- Upper race of a slow bearing in a torque limiter. It takes 5.6 kN of upward thrust from 38 loose balls.
- Heights from its lower face. Balls: 6 mm, centres on a 76.02 mm circle, 1.53 mm below that face. They must touch it at 45°, on their upper inner side.
- It fits on a nose of 69.96 mm diameter.
- Above it, a snap ring holds it down, nominally at height 4.0. From unit to unit this varies between 3.90 and 4.20.
- The bearing's end play must come out at 0.01 mm, within 0.007. Each unit can be gauged before the ring goes on.
- Around it turns a flange with a bore of 82.1 mm.
- Greased; 800 a year.

The thrust gives each ball 5,600 / 38 = 147 N along the axis, or about 210 N at 45°. On so small a contact that calls for hardened steel, so the ring is 100Cr6, turned, hardened and ground.

The track is an arc of 3.1 mm radius, slightly larger than the ball's. Its centre is offset so that the ball touches at 45°. Above the track 2.5 mm of steel remains. The bore is 70 mm, and the outside, at 81 mm, leaves about 0.5 mm to the turning flange.

No reasonable tolerance on the neighbours would hold the end play, so the height does it. The ring is made in 31 grades from 3.90 to 4.20 mm in steps of 0.01, and each unit gets the one that its gauging asks for. Rings can be kept at 4.20 mm and ground on the back, so the track is never touched again.

CAD program (CadQuery, mm):

```python
"""Bearing ring."""

import math
import cadquery as cq

ROW_BALL = 6
TRACK_R = 3.1
TRACK_SHIFT = (TRACK_R - ROW_BALL / 2) * math.cos(math.radians(45))  # from a ball's centre to its track's, both ways
TRACK_WALL = TRACK_R - TRACK_SHIFT  # from a ball's centre to the faces that a track runs into
NOSE_D = 70
NOSE_PLAY = 0.04
ROW_R = (NOSE_D - NOSE_PLAY) / 2 + TRACK_WALL
RACE_D, RACE_H, RACE_TRACK = 81, 4, 1.5  # bearing ring, in the grade for a unit at its nominal sizes

rim, bore, track = RACE_D / 2, NOSE_D / 2, ROW_R + TRACK_SHIFT
track_edge = track - math.sqrt(TRACK_R**2 - (TRACK_R - RACE_TRACK) ** 2)  # where the track meets the bottom face

ring = (
    cq.Workplane("XZ")
    .moveTo(bore, 0)
    .lineTo(track_edge, 0)
    .radiusArc((track, RACE_TRACK), TRACK_R)
    .lineTo(rim, RACE_TRACK)
    .lineTo(rim, RACE_H)
    .lineTo(bore, RACE_H)
    .close()
    .revolve(360, (0, 0, 0), (0, 1, 0))
)

result = ring
```
